- Hinged cover of a robot vacuum's lift-out dust box; one thumb opens it, and the box is carried by it.
- Datum: centre of the box's rim; y forward, z up.
- Rim: 200.6 x 68 outside, corners of 10 mm radius, wall 1.6. Below it the walls lean inward by 3°. A foam gasket 1.5 thick on the cover is squeezed to 1.
- Hinge: 2 mm pins at y -37.1, z 0, free from x ±70 to ±75. It opens 110° and must stop there.
- Catch on the front wall: 8 wide, flat underside at z -5.6, reaching y 36.45.
- A seal pushes the front wall inward, which would draw the catch away.
- Filter: top at z -2.2, near the rear wall; must not rise.
- Carrying handle: 80 wide, on 2 mm pins at y 0, z 4.8.
- Room: up to z 7.5; ahead to y 41, within x ±11, and there down to z -9.
- Suction inside: 1.8 kPa. Box and dust: about 0.4 kg.
- 60,000 a year.

Suction pulls the cover shut, and 1.8 kPa over a 68 mm span stresses a 1.6 mm plate by only about 2.4 MPa. So it is a plain ABS plate, 201.6 x 69 mm, with a lip inside the rim. At the rear the lip ends just above the filter and keeps it down.

The latch is a hairpin, 18 mm wide and 1.2 mm thick. It rises to z 7 before it turns down, which gives it length to flex. Its window hooks under the catch by 0.65 mm, and a lip below takes the thumb.

So small a grip would be lost if the front wall gave way. Two ribs at x ±16 therefore back the wall from inside, with 0.1 mm of gap.

Two ears turn on the hinge pins. Their tails meet the box's rear wall at 110°. With the plate's thickness alone, each ear would join it through a neck of only 5 x 1.6 mm: a push of 5 N on the open cover's front edge, 69 mm away, would bend the two necks with about 81 MPa, and ABS yields at about 40. So each ear has a rib on top, 5 mm wide and 2.4 mm high, that runs 10 mm onto the plate; the neck is 4 mm deep and bears about 13 MPa. Two lugs hold the handle's pins. In the mould a slide forms the latch's window, and side pins the pin holes.

The part in CadQuery (millimetres):

```python
"""Dust box cover. The centre of the box's rim, the brief's datum, lies here at y -33, z 68."""

import math
import cadquery as cq


def tan(angle):
    return math.tan(math.radians(angle))


THIN = 1.6
DRAFT = 0.6
PIN_TIGHT = 1.98
PIN_FREE = 2.1
R = 160
BOX_HALF = 100.3
BOX_Y = (-67, 1)
BOX_TOP = 68
BOX_SLOPE = 3
GASKET_GAP = 1
GASKET_BAND = 3
BOX_MID, COVER_Z = sum(BOX_Y) / 2, BOX_TOP + GASKET_GAP
PIVOT_X = 75
PIVOT_Y = -70.1
PIVOT_W = 5
COVER_OPEN = 110
LOOP_Y = 2.8
LOOP_T = 1.2
LOOP_W = 18
LOOP_Z = (59.7, 75)
BEAD_Z = 62.4
BEAD_W = 8
STAY_X, STAY_Z, STAY_T, STAY_GAP = 16, 65.5, 1.2, 0.1  # two ribs of the cover back the box's front wall
HANDLE_HALF, HANDLE_Y, HANDLE_Z = 40, BOX_MID, 72.8


def rounded(width, height, radius):
    return cq.Sketch().rect(width, height).vertices().fillet(radius)


def box_face(z, way):
    """y of the dust box's front (way 1) or rear (way -1) wall at the height z."""
    return BOX_MID + way * (BOX_Y[1] - BOX_MID - (BOX_TOP - z) * tan(BOX_SLOPE))


def box_outline(z, inset=0):
    return cq.Workplane("XY", origin=(0, BOX_MID, z)).placeSketch(
        rounded(2 * (BOX_HALF - inset), BOX_Y[1] - BOX_Y[0] - 2 * inset, 10 - inset)
    )


top, edge, (low, high) = COVER_Z + THIN, BOX_Y[1] + 0.5, LOOP_Z
cover = box_outline(COVER_Z, -0.5).extrude(THIN)

# the lip also keeps the filter down
lip = box_outline(COVER_Z, GASKET_BAND - 0.4).extrude(-3, taper=BOX_SLOPE)
lip = lip.cut(
    box_outline(COVER_Z - 3, GASKET_BAND + 1.1 - 3 * tan(BOX_SLOPE)).extrude(3, taper=BOX_SLOPE)
)
front_lip = (
    cq.Workplane("XY", origin=(0, BOX_Y[1] - GASKET_BAND - 0.35, COVER_Z))
    .rect(2 * (BOX_HALF - 10), 1.5)
    .extrude(-7, taper=DRAFT)
)
cover = cover.union(lip).union(front_lip)

# the stays keep the inlet's seal from pushing the wall out of the latch
root, face = BOX_Y[1] - GASKET_BAND, box_face(STAY_Z, 1) - THIN - STAY_GAP
stay = (
    cq.Workplane("YZ")
    .polyline([
        (root, COVER_Z),
        (face + (COVER_Z - STAY_Z) * tan(DRAFT), COVER_Z),
        (face, STAY_Z),
        (root, STAY_Z - 3),
    ])
    .close()
    .extrude(R)
    .intersect(
        cq.Workplane("XY", origin=(STAY_X, 0, COVER_Z))
        .rect(STAY_T, 30)
        .extrude(low - COVER_Z, taper=DRAFT)
    )
)
cover = cover.union(stay).union(stay.mirror("YZ"))

reach = box_face(BOX_TOP - 1.8, -1) - PIVOT_Y, -1.8
cos_open, sin_open = math.cos(math.radians(COVER_OPEN)), math.sin(math.radians(COVER_OPEN))
tail = (  # meets the box's wall when the cover stands open
    PIVOT_Y + reach[0] * cos_open + reach[1] * sin_open,
    BOX_TOP - reach[0] * sin_open + reach[1] * cos_open,
)
ear = (
    cq.Workplane("YZ", origin=(PIVOT_X - PIVOT_W - 0.2, 0, 0))
    .polyline([
        tail,
        (PIVOT_Y + 0.8, tail[1]),
        (BOX_Y[0] - 0.8, BOX_TOP - 0.8),
        (BOX_Y[0] - 0.6, COVER_Z),
        (BOX_Y[0], COVER_Z),
        (BOX_Y[0], top),
        (PIVOT_Y - 2, top),
        (tail[0] - 0.05, COVER_Z),
    ])
    .close()
    .extrude(PIVOT_W)
)
cover = cover.union(ear).union(ear.mirror("YZ"))
cover = cover.cut(
    cq.Workplane("YZ").center(PIVOT_Y, BOX_TOP).circle(PIN_FREE / 2).extrude(R, both=True)
)

# ribs that keep the ears' necks from breaking when the open cover is pushed
rib_y = (PIVOT_Y - 2, BOX_Y[0] + 9.5)
rib = (
    cq.Workplane("XY", origin=(PIVOT_X - 0.2 - PIVOT_W / 2, sum(rib_y) / 2, top))
    .rect(PIVOT_W, rib_y[1] - rib_y[0])
    .extrude(2.4, taper=DRAFT)
)
cover = cover.union(rib).union(rib.mirror("YZ"))

out = LOOP_Y + LOOP_T  # the latch is a hairpin with a window, and a lip for the thumb
loop = (
    cq.Workplane("YZ")
    .polyline([
        (edge - LOOP_T, top),
        (edge - LOOP_T + 0.1, high - 0.7),
        (edge - 0.4, high),
        (out - 0.8, high),
        (out - 0.05, high - 0.7),
        (out + 0.1, low + THIN),
        (out + 3, low + 1.3),
        (out + 3, low),
        (LOOP_Y + 0.3, low),
        (LOOP_Y + 0.05, low + 0.5),
        (LOOP_Y - 0.1, high - LOOP_T),
        (edge + 0.05, high - LOOP_T),
        (edge, top),
    ])
    .close()
    .extrude(R, both=True)
    .intersect(
        cq.Workplane("XY", origin=(0, 0, low))
        .rect(LOOP_W, 30)
        .extrude(high + 1 - low, taper=DRAFT)
    )
)
window = cq.Workplane("XY", origin=(0, LOOP_Y - 0.3, BEAD_Z - 0.05)).box(
    BEAD_W + 0.8, 40, 2.85, centered=(True, False, False)
)
cover = cover.union(loop.cut(window))

# lugs of the handle
lug = (
    cq.Workplane("XY", origin=(HANDLE_HALF + 1.7, HANDLE_Y, top))
    .placeSketch(rounded(3, 6, 0.8))
    .extrude(HANDLE_Z + 2.2 - top, taper=DRAFT)
)
cover = cover.union(lug).union(lug.mirror("YZ"))
cover = cover.cut(
    cq.Workplane("YZ").center(HANDLE_Y, HANDLE_Z).circle(PIN_TIGHT / 2).extrude(R, both=True)
)

result = cover
```
